- Job: the sprung frame of a rolling meeting chair. It links two rear feet to two seat rails that have no support at the rear.
- Datum: floor under the chair's middle, x forward. The seat plane is 448 mm up there and falls 6° forward.
- Rear castor plugs: x −250, y ±163. Their flanges, 22.2 mm across, bear upward at height 78, with spigots 17.4 × 7 mm.
- Front legs are welded on at x 127, y ±196, height 319.
- Cross members meet the rails' axes in the seat plane, at x 100, y ±178 and x −80, y ±149.
- A 40 mm table top enters under the seat from the rear, as far as x 84.
- Test, without set: 1,600 N down at x −7, with 560 N on the back at x −202, height 654, pushing rearward and 10° down.
- Indoors, wiped clean; 3,000 a year.

The table rules out anything upright below the seat's rear. So the tube climbs diagonally from each rear foot, turns back at the front as a rail, and crosses over at the rear, which makes both rails sink together.

It is one length of S355 steel, 22.225 × 3 mm, chromed after welding. The return bend's foremost point, at x 188 and height 383, takes (1,600 × 195 + 560 × 336)/2 = 250 N·m. With 772 mm³ and 15% more for the curve, that is 372 MPa, 5% over yield. A 2.5 mm wall would reach 417 MPa. The load test must show whether any set remains.

All six bends have a 51 mm radius, 2.3 tube diameters, so a mandrel bender makes them on one die. Each foot is bent with a straight tail for the clamp. The tail is then cut off square at height 78, and the end bored 17.5 × 7.5 mm for the plug's spigot.

The part in CadQuery (millimetres):

```python
"""Main tube."""

import math

import cadquery as cq

TUBE_D, BEND_R = 22.225, 51  # 7/8 inch stock, one die for all bends
TUBE_WALL = 3
TAIL = 45  # straight below each foot for the bender's clamp, cut off afterwards
FOOT_X, FOOT_Z, REAR_FOOT_Y, REAR_KNEE_Z = 250, 75, 163, 106
RAIL_Z, SEAT_SLOPE = 448, 6
RAIL_APEX, RAIL_CORNER = cq.Vector(302, 211, 0), cq.Vector(-157, 137, 0)  # in the rails' plane: where rail and diagonal would meet, and the rear corner
PLUG_FLANGE = 3
PLUG_SEAT = 17.5
PLUG_SEAT_DEPTH = 7.5
SEAT = cq.Location(cq.Vector(0, 0, RAIL_Z), cq.Vector(0, 1, 0), SEAT_SLOPE)
TRIM_Z = FOOT_Z + PLUG_FLANGE  # where the tubes end
REAR_KNEE = cq.Vector(-FOOT_X, REAR_FOOT_Y, REAR_KNEE_Z)
APEX, CORNER = (cq.Vector(*(SEAT * cq.Location(p)).toTuple()[0]) for p in (RAIL_APEX, RAIL_CORNER))


def sided(point, side):
    return cq.Vector(point.x, side * point.y, point.z)


def main_points():
    half = [cq.Vector(-FOOT_X, REAR_FOOT_Y, FOOT_Z - TAIL), REAR_KNEE, APEX, CORNER]
    return half + [sided(p, -1) for p in reversed(half)]


def bent_path(points, radius):
    """Straight runs through the points, joined by tangent arcs."""
    edges, start = [], points[0]
    for before, corner, after in zip(points, points[1:], points[2:]):
        u, v = (before - corner).normalized(), (after - corner).normalized()
        half_angle = u.getAngle(v) / 2
        setback = radius / math.tan(half_angle)
        bend_start, bend_end = corner + u * setback, corner + v * setback
        bend_mid = corner + (u + v).normalized() * (radius / math.sin(half_angle) - radius)
        edges.append(cq.Edge.makeLine(start, bend_start))
        edges.append(cq.Edge.makeThreePointArc(bend_start, bend_mid, bend_end))
        start = bend_end
    edges.append(cq.Edge.makeLine(start, points[-1]))
    return cq.Wire.assembleEdges(edges)


points = main_points()
wall = TUBE_WALL
feet = [(-FOOT_X, side * REAR_FOOT_Y) for side in (-1, 1)]

tube = (
    cq.Workplane("XY", origin=points[0].toTuple())
    .circle(TUBE_D / 2)
    .circle(TUBE_D / 2 - wall)
    .sweep(bent_path(points, BEND_R))
)

trim = cq.Workplane("XY", origin=(0, 0, TRIM_Z)).pushPoints(feet)
tube = tube.cut(trim.circle(TUBE_D).extrude(-2 * TAIL, combine=False))
tube = tube.cut(trim.circle(PLUG_SEAT / 2).extrude(PLUG_SEAT_DEPTH, combine=False))

result = tube
```
